600 a year: an upright that carries one end of a side guard's arch on an orchard machine.

The datum is where its axis meets the axis of the horizontal tube that holds it. Take z up, x toward the frame and y toward the machine's end. The holding tube arrives from +x. It is 30 mm high and 40 mm wide across y, and its end is cut at 45 degrees through the datum.

On top lies the arch, a 30 mm wide tube. Its underside crosses the upright's axis 220.4 mm above the datum, and falls by 15 degrees toward +y.

The worst load is a person or a trunk pushing the arch sideways right over this upright: 1,000 N along x, acting 241 mm above the datum. It stands in rain and wet grass, in plain view.

Both neighbours are box tubes, so a tube of the same outline gives flush joints that weld all round. The section is 30 mm along x and 40 along y, in S235.

What is left to choose is the wall. At the foot the push gives 1,000 N × 0.241 m = 241 N m. With 1.5 mm the modulus is about 1,870 mm³, which makes 129 MPa. A thicker wall would only add mass.

The foot is mitred at 45 degrees, longer on the side away from the frame, so that it closes the end of the holding tube. The top is cut at 15 degrees to lie flat against the arch, and falls toward the machine's end. The length on the axis is 220.4 mm.

The two cuts tilt about axes at right angles to each other, which makes the piece handed. It needs no holes. It is sawn, welded in the frame's fixture and coated with it.

The part in CadQuery (millimetres):

```python
"""Guard post mirrored."""

from math import cos, radians, sin, tan
import cadquery as cq

PLATE = 4
TUBE_W, TUBE_H, TUBE_WALL, TUBE_R = 40, 30, 1.5, 3  # box tube of guards and subframe
FRAME_Y = 526
PANEL_OUT = FRAME_Y + PLATE
GUARD_LOW = 275
ARCH_Z = 612
ARCH_R = 1885
ARCH_ANGLE = 15
POST_Y = PANEL_OUT + TUBE_W / 2


def polar(radius, angle, centre=(0, 0)):
    return centre[0] + radius * cos(radians(angle)), centre[1] + radius * sin(radians(angle))


def box_tube(w, h, length, wall=TUBE_WALL):
    outer = cq.Workplane("XY").rect(w, h).extrude(length).edges("|Z").fillet(TUBE_R)
    inner = (
        cq.Workplane("XY")
        .rect(w - 2 * wall, h - 2 * wall)
        .extrude(length)
        .edges("|Z")
        .fillet(TUBE_R - wall)
    )
    return outer.cut(inner)


def saw_off(body, point, toward):
    """Cuts away all that lies beyond point in that direction."""
    waste = cq.Workplane(cq.Plane(origin=point, normal=toward)).rect(4 * TUBE_W, 4 * TUBE_W).extrude(2 * TUBE_W)
    return body.cut(waste)


POST_L = (ARCH_Z - ARCH_R + (ARCH_R - TUBE_W / 2) / cos(radians(ARCH_ANGLE)) - POST_Y * tan(radians(ARCH_ANGLE))) - (GUARD_LOW + TUBE_H / 2)
hand = -1

post = box_tube(TUBE_H, TUBE_W, POST_L + 2 * TUBE_H).translate((0, 0, -TUBE_H))
post = saw_off(post, (0, 0, 0), (-hand, 0, -1))
post = saw_off(post, (0, 0, POST_L), (0, *polar(1, 90 - ARCH_ANGLE)))

result = post
```
